A wheeled training bench of up to 60 kg needs a member low down between its two rear legs, to keep them upright and square when it is rolled over door sills. Heights count from the legs' lower ends.
- The legs are 60 x 60 mm aluminium profile, their facing sides 880 mm apart. Each side has two 8 mm T-slots, 15 mm either side of its middle.
- A 5 mm key reaches those slots through holes in the legs at height 45.
- A foot plate under each leg runs 58 mm inward, its top at height 0.
- Through each plate an M8 levelling stud rises up to 29 mm, 42 mm from the leg's face and in line with the leg's middle.
- Dry indoor use; 20 a year.

The rail has to meet slots 30 mm apart and swallow two studs, so I use the legs' own 60 x 60 profile, sawn to 880 mm and anodised. Resting at height 0, its upper cores lie at 45 mm, right where the key reaches. They are tapped M8, 22 mm deep, at both ends. A 30 mm profile on the foot plates would have its core at 15 mm and miss the key holes.

Two screws side by side at each end, with square-sawn faces butting on the legs and two connectors in the slots above, hold the corner against racking. The studs come up midway between the two lower slots. There the profile has only a thin floor under a hollow 9.5 mm wide, so a 9 mm hole at 42 mm from each end lets an 8 mm stud rise its full 29 mm. All the holes are made on a drill press; nothing needs milling.

The part in CadQuery (millimetres):

```python
"""Cross rail. The origin is at its middle, with x along it and z up, so the brief's height 0 lies at z = -30."""

import cadquery as cq

CLEAR = {2: 2.4, 3: 3.4, 4: 4.5, 5: 5.5, 6: 6.6, 8: 9}
BENCH_W = 1000
CELL, SLOT, LIP, SLOT_ROOM, SLOT_DEEP, CORE = 30, 8.2, 2.1, 16.5, 9, 6.8
LEG = 60
LEVELLER_X = 72
END_THREAD = 22
LEG_X, LOW_ROW = (BENCH_W - LEG) / 2, 45
CROSS_RAIL_L = BENCH_W - 2 * LEG


def bar(points, length):
    """A closed outline in y and z, drawn out along x about the middle."""
    return cq.Workplane("YZ").polyline(points).close().extrude(length / 2, both=True)


def make_profile(length):
    """30-series section: a slot in each 30 of each face, a core in each cell, and a void between cells."""
    slot = [(SLOT / 2, 0), (SLOT / 2, -LIP), (SLOT_ROOM / 2, -LIP), (SLOT_ROOM / 2, -5), (SLOT_ROOM / 2 - 4, -SLOT_DEEP)]
    slot_bar = bar(slot[::-1] + [(-x, y) for x, y in slot], length)

    reach = LEG / 2
    void = [(9.5, reach - 10.5), (4.75, reach - 5.7), (4.75, reach - 2)]
    void += [(-x, y) for x, y in void[::-1]]
    void_bar = bar(void + [(-x, -y) for x, y in void], length)

    profile = cq.Workplane("YZ").rect(LEG, LEG).extrude(length / 2, both=True).edges("|X").fillet(2)
    for angle in (0, 90, 180, 270):
        for y in (-CELL / 2, CELL / 2):
            profile = profile.cut(slot_bar.translate((0, y, reach)).rotate((0, 0, 0), (1, 0, 0), angle))
    for angle in (0, 90):
        profile = profile.cut(void_bar.rotate((0, 0, 0), (1, 0, 0), angle))

    cores = cq.Workplane("YZ").rarray(CELL, CELL, 2, 2).circle(CORE / 2).extrude(length / 2, both=True)
    return profile.cut(cores)


LOW_RAIL_CORES = [(y, LOW_ROW - LEG / 2) for y in (-CELL / 2, CELL / 2)]


def make_low_rail(length):
    rail = make_profile(length)
    for s in (-1, 1):
        threads = (
            cq.Workplane("YZ", origin=(s * length / 2, 0, 0))
            .pushPoints(LOW_RAIL_CORES)
            .circle(8 / 2)
            .extrude(-s * END_THREAD)
        )
        rail = rail.cut(threads)
    return rail


STUD_HOLES = [(s * (LEG_X - LEVELLER_X), 0) for s in (-1, 1)]


def make_cross_rail():
    # the rear levelling feet's studs rise into its hollow
    studs = (
        cq.Workplane("XY", origin=(0, 0, -LEG / 2))
        .pushPoints(STUD_HOLES)
        .circle(CLEAR[8] / 2)
        .extrude(SLOT_DEEP)
    )
    return make_low_rail(CROSS_RAIL_L).cut(studs)


result = make_cross_rail()
```
